Design the cover over a sludge auger. Datum: the auger's axis, with x forward and z up; the floor is at z -116.
- Auger: 217 mm across and 436 long over its flights, turning at 120 r/min. It must be open to the front, the floor and both ends.
- A chain case, 52 wide, rises rearward from the axis at 17 degrees. Its lower edge crosses x -125 at z -24, and its upper side passes out through the roof's rear corner.
- A suction pipe, 76.1 outside, leaves to the rear at z -70, on the centreline. A flange on the pipe will close the wall round it.
- Arms, skids and ribs will be attached outside.
- The robot may be 450 wide.
- A jammed auger pushes with 2.4 kN at its rim.
- Abrasive wet sludge. 40 a year.

The hood must follow the auger closely enough to keep sludge moving, so I wrap one 4 mm sheet of 304 round it: rear wall, sloping back, roof and visor. It is laser cut, bent three times and rolled to 150 mm radius at the visor. At 440 wide it covers the flights and stays inside 450.

The gap to the auger is 10 mm at the tightest, on the sloping back, and opens to about 25 mm under the visor. The visor ends at x 100 and z 98, so the front stays open.

The chain case needs a notch 54 wide, 1 mm clear each side. I run it up from the foot of the rear wall and 12 mm into the roof, so the case can slide in. It cuts into the 76.5 mm suction hole, and the pipe's flange bridges that. Four 9 mm holes at ±54 take its screws. The ribs and brackets must carry the 2.4 kN round the notch.

The model, in FreeCAD:

```python
"""Hood. Here the auger's axis lies at x 938, z 116, and the floor at z 0."""

import math

import FreeCAD as App
import Part
from FreeCAD import Vector

SIDES = (-1, 1)  # right, left
CLEAR = {3: 3.4, 5: 5.5, 6: 6.6, 8: 9, 10: 11, 12: 13.5, 16: 17.5}  # clearance holes
HOOD_T, HOOD_BEND, HOOD_HALF, HOOD_BACK, VISOR_R = 4, 5, 220, 813, 150
HOOD_PATH = [(1038, 214), (990, 246, VISOR_R), (940, 252, HOOD_BEND), (850, 213, HOOD_BEND), (HOOD_BACK, 140, HOOD_BEND), (HOOD_BACK, 2)]
WINDOW_SIDE, WINDOW_UP = 1, 12  # the chain case comes through the hood: its gap at each side, and the notch's reach up the roof
CASE_HALF = 26
PIPE_D = 76.1
INLET_Z = 46
PIPE_HOLE = PIPE_D + 0.4
PIPE_BOLTS = [(a * 54, b * 26) for a in SIDES for b in SIDES]


def outline(*corners):
    """A polygon in the XZ plane; a third number rounds that corner."""
    points = [Vector(c[0], 0, c[1]) for c in corners]
    bends = []
    for corner, point, previous, following in zip(corners, points, points[-1:] + points[:-1], points[1:] + points[:1]):
        if len(corner) > 2:
            radius = corner[2]
            back = (previous - point).normalize()
            ahead = (following - point).normalize()
            half = back.getAngle(ahead) / 2
            start = point + back * (radius / math.tan(half))
            middle = point + (back + ahead).normalize() * (radius / math.sin(half) - radius)
            end = point + ahead * (radius / math.tan(half))
            bends.append((start, middle, end))
        else:
            bends.append((point,))
    edges = []
    for bend, following in zip(bends, bends[1:] + bends[:1]):
        if len(bend) > 1:
            edges.append(Part.Arc(*bend).toShape())
        edges.append(Part.LineSegment(bend[-1], following[0]).toShape())
    return Part.Face(Part.Wire(edges))


def sheet_faces(path, thickness):
    """The corners of both faces of a sheet that lies to the left of path; a third number is that bend's inside radius."""
    points = [Vector(p[0], p[1], 0) for p in path]
    ways = [(b - a).normalize() for a, b in zip(points, points[1:])]
    near, far = [], []
    for point, given, before, after in zip(points, path, ways[:1] + ways, ways + ways[-1:]):
        along = (before + after) * (1 / (1 + before.dot(after)))
        mitre = Vector(-along.y, along.x, 0)
        left = before.cross(after).z > 0
        corner = point + mitre * thickness
        near.append((*given[:2], *[r + thickness * left for r in given[2:]]))
        far.append((corner.x, corner.y, *[r + thickness * (not left) for r in given[2:]]))
    return near, far


def folded(path, thickness):
    """The section of that sheet."""
    near, far = sheet_faces(path, thickness)
    return outline(*near, *far[::-1])


def extrude_both(face, amount):
    """The face extruded along y by amount each way."""
    return face.translated(Vector(0, -amount, 0)).extrude(Vector(0, 2 * amount, 0))


hood = extrude_both(folded(HOOD_PATH, HOOD_T), HOOD_HALF)

holes = [Part.makeCylinder(PIPE_HOLE / 2, 10, Vector(HOOD_BACK, 0, INLET_Z), Vector(1, 0, 0))]
for y, z in PIPE_BOLTS:
    holes.append(Part.makeCylinder(CLEAR[8] / 2, 10, Vector(HOOD_BACK, y, INLET_Z + z), Vector(1, 0, 0)))
hood = hood.cut(holes)

# a notch for the chain case; the pipe's flange and a sole plate, welded inside the wall later, close its foot
(x1, z1), (x2, z2) = HOOD_PATH[3][:2], HOOD_PATH[2][:2]
roof = Vector(x2 - x1, 0, z2 - z1).normalize()
roof_normal = Vector(-roof.z, 0, roof.x)
ends = [Vector(x1, 0, z1) + roof * WINDOW_UP + roof_normal * (s * 10) for s in SIDES]
notch = outline((HOOD_BACK - 10, 0), (x1, 0), *[(p.x, p.z) for p in ends], (HOOD_BACK - 10, z1))
hood = hood.cut(extrude_both(notch, CASE_HALF + WINDOW_SIDE))

result = hood.removeSplitter()
Part.show(result)
```
